Two of the four propellers on a 15 g toy quadcopter turn anticlockwise, seen from above. This is that propeller; 400,000 are needed a year, plus spares.

- Shaft: 0.8 mm, plain, with a 0.1 mm chamfer at its tip. It stands 4.2 mm out of a fixed motor cap.
- Duty: 37 mN of lift in hover, at about 28,000 rpm; up to 42,000 rpm. The motor's peak torque is 0.4 mN m.
- Room: a fixed rim 17.6 mm from the axis, the next propeller's axis at 33.2 mm, the craft's roof 3.4 mm below the shaft's tip, and 4 mm free above the tip.
- Fitted and pulled off by hand, without glue.
- It hits walls and fingers, at 5 to 40 °C in damp air.

Knocks and hand fitting point to PA6, which gives before it breaks. It is injection moulded, with a parting that follows the blades' twist and a core pin for the bore.

The neighbour at 33.2 mm limits the diameter. Two blades to 15.7 mm radius leave 1.8 mm between the tip circles. The chord is greatest at 9.5 mm radius, 4.3 mm in plan. The blade angle falls from 31° at the root to 11° at the tip, which holds the pitch near 19 mm over the outer part. Blades 0.5 mm thick over most of their length, with 6% camber and 0.2 mm edges, are as thin as the mould fills.

The bore is 3.7 mm deep, and the shaft bottoms in it, which sets the height. Most of it only guides, at 0.82 mm. Only the last 0.8 mm grips, at 0.75 ± 0.03 mm, to keep the pressing force low. Holding the motor's peak torque when damp and warm is to be tested, as is the bore's 11% stretch at the tightest fit.

The model, in build123d:

```python
"""Propeller CCW. It turns about z, and z = 0 is the plane of the blades, 1.3 mm below the shaft's tip.
Only MOTOR_Z and BLADE_Z are heights over the ground on which the craft stands."""

import functools
import math
from build123d import *

MOTOR_Z = 3.8
BLADE_Z = 19.5
DOT_D, DOT_H, DOT_AT = 0.8, 0.2, 2.6         # raised dots pair the clockwise propellers with their motors
BLADE = [(1.2, 2.2, 31, 0.6), (3.5, 3.1, 28, 0.55), (6.5, 3.9, 23, 0.5), (9.5, 4.3, 18, 0.5),
         (12.5, 3.9, 14, 0.5), (14.5, 2.85, 12, 0.45), (15.7, 1.7, 11, 0.3)]
BLADE_CAMBER, BLADE_EDGE = 0.06, 0.2         # the arch, as a share of the chord, and the edges' thickness
AEROFOIL = [(0, 0, 0), (0.15, 0.43, 0.75), (0.4, 0.89, 1), (0.7, 0.94, 1), (0.9, 0.44, 0.8), (1, 0, 0)]
HUB_D, HUB_HALF, HUB_TOP = 3.6, 1.1, 1.8
SPINNER_D, SPINNER_TOP = 2.2, 3.1
STEM_D, STEM_BOTTOM = 2.2, -2.4
BORE_D, BORE_LEAD_IN = 0.82, 0.15            # guides the 0.8 shaft
GRIP_D = 0.75
GRIP_L = 0.8
CAN_L = 12
SHAFT_OUT = 5
SHAFT_CHAMFER = 0.1
BORE_END = MOTOR_Z + CAN_L + SHAFT_OUT - BLADE_Z      # the shaft's tip, over the plane of the blades


def tan(degrees):
    return math.tan(math.radians(degrees))


@functools.cache
def dot():
    """It stands on z = 0, with a root in what lies under it."""
    with BuildPart() as pip:
        Cone(DOT_D / 2 + DOT_H / 2, DOT_D / 2 - DOT_H / 2, 2 * DOT_H)
    return pip.part


def camber_line(chord, angle):
    """The middle line of a blade's section, from the trailing edge to the leading edge, which is the higher one."""
    return [((place - 0.5) * chord, ((place - 0.5) * tan(angle) + arch * BLADE_CAMBER) * chord) for place, arch, _ in AEROFOIL]


@functools.cache
def blade():
    """One thin, cambered blade along +x, for anticlockwise running."""
    with BuildPart() as wing:
        for radius, chord, angle, thick in BLADE:
            halves = [(BLADE_EDGE + share * (thick - BLADE_EDGE)) / 2 / math.cos(math.radians(angle)) for _, _, share in AEROFOIL]
            back, face = ([(y, z + side * half) for (y, z), half in zip(camber_line(chord, angle), halves)] for side in (1, -1))
            with BuildSketch(Plane.YZ.offset(radius)):
                with BuildLine():
                    Spline(*back)
                    Line(back[-1], face[-1])
                    Spline(*face[::-1])
                    Line(face[0], back[0])
                make_face()
        loft()
    return wing.part


@functools.cache
def propeller_outside(dotted):
    """An anticlockwise propeller without its bore."""
    with BuildPart() as propeller:
        with BuildSketch(Plane.XZ):
            with BuildLine():
                Polyline((0, SPINNER_TOP), (0, STEM_BOTTOM), (STEM_D / 2 - 0.05, STEM_BOTTOM), (STEM_D / 2, -HUB_HALF - 0.3),
                         (HUB_D / 2, -HUB_HALF), (HUB_D / 2, HUB_HALF))
                RadiusArc((HUB_D / 2, HUB_HALF), (SPINNER_D / 2, HUB_TOP), -1.2)
                TangentArc((0, SPINNER_TOP), (SPINNER_D / 2 - 0.02, SPINNER_TOP - 1), tangent=(1, 0))
                Line((SPINNER_D / 2 - 0.02, SPINNER_TOP - 1), (SPINNER_D / 2, HUB_TOP))
            make_face()
        revolve(axis=Axis.Z)
        with PolarLocations(0, 2):
            add(blade())
        if dotted:
            with Locations((0, 0, BLADE[0][3] / 2 + 0.1)):
                with PolarLocations(DOT_AT, 2):
                    add(dot())
    return propeller.part


@functools.cache
def propeller_bore():
    """The shaft bottoms in it, which sets the propeller's height."""
    grip = BORE_END - SHAFT_CHAMFER - GRIP_L
    with BuildPart() as bore:
        with BuildSketch(Plane.XZ):
            Polygon((0, STEM_BOTTOM), (BORE_D / 2 + BORE_LEAD_IN, STEM_BOTTOM), (BORE_D / 2, STEM_BOTTOM + 2 * BORE_LEAD_IN),
                    (BORE_D / 2, grip - BORE_LEAD_IN), (GRIP_D / 2, grip), (GRIP_D / 2, BORE_END), (0, BORE_END), align=None)
        revolve(axis=Axis.Z)
    return bore.part


with BuildPart() as propeller:
    add(propeller_outside(dotted=False))
    add(propeller_bore(), mode=Mode.SUBTRACT)

result = propeller.part
```
